The foot of a floor-standing grinding robot is a hollow iron drum through which the machine's cables enter. This part closes it from below.

- Seat: a round rebate, Ø364 and 7 mm deep from the floor, round an opening of Ø332.
- The land has six M5 threads on Ø348, evenly spaced, the first 30° from the fore-and-aft line.
- A rubber seal, 1 mm thick when squeezed, lies between land and part.
- Cables hang down to 6.8 mm above the floor.
- Nothing may touch the floor, which may be uneven.
- It carries no load but its own weight and the seal's pressure.
- Abrasive dust and damp, -20 to 80 °C.
- It comes off for work on the cables.
- 200 a year.

The job is a flat lid in a shallow recess, so a laser-cut disc of S235 does it with no tooling. It is zinc-plated against the damp.

Height decides the thickness. Of the 7 mm, the seal takes 1, the sheet 1.9 and a button head 2.75, which leaves 1.35 mm above the floor. A 3 mm sheet would leave about 0.2. The top face lies 6 mm up, just under the lowest cable, so the disc stays plain, with no bead or dish.

Its diameter of 362 leaves 1 mm all round in the rebate and covers 15 mm of land. Its 5.5 mm holes stand on the M5 threads' circle.

Six screws are too few for the seal, though. They would stand 182 mm apart round the circle, and a flat 1.9 mm sheet presses solid rubber only some 40 mm to each side of a screw, so about 100 mm between each two would be left loose to dust and damp. The disc therefore has 24 holes, 15° apart, which brings the screws to 46 mm. The price is 24 screws to undo for work on the cables.

Six of the holes match the land's threads. I ask the drum's designer for 18 more M5 threads between those, and the seal's designer for 18 more 5.5 mm holes. The three rearmost new threads have only 11 mm of iron above the land, so they are tapped right through, and thread lock on their screws seals them. The M5 x 12 screws reach 9.1 mm into the iron, so none stands out inside.

The part in FreeCAD (millimetres):

```python
"""Bottom plate, centred on the drum's axis, with x fore and aft. Its underside is z = 0, 4.1 above the floor; the screws' levels count from the floor."""

import math
import FreeCAD as App
import Part
from FreeCAD import Vector

THIN_SHEET = 1.9
CLEARANCE = {3: 3.4, 4: 4.5, 5: 5.5, 6: 6.6, 8: 9, 10: 11, 12: 13.5}


def polar(radius, angle):
    return radius * math.cos(math.radians(angle)), radius * math.sin(math.radians(angle))


def ring(circle, count, start=0):
    return [polar(circle / 2, start + 360 * k / count) for k in range(count)]


BOTTOM_D = 364
# 24 screws, 46 apart, so that the sheet keeps the seal pressed between them
BOTTOM_SCREWS = ring(348, 24, 30)

thickness = THIN_SHEET
holes = [Part.makeCylinder(CLEARANCE[5] / 2, thickness + 2, Vector(x, y, -1)) for x, y in BOTTOM_SCREWS]

part = Part.makeCylinder(BOTTOM_D / 2 - 1, thickness)
result = part.cut(Part.makeCompound(holes))
Part.show(result)
```
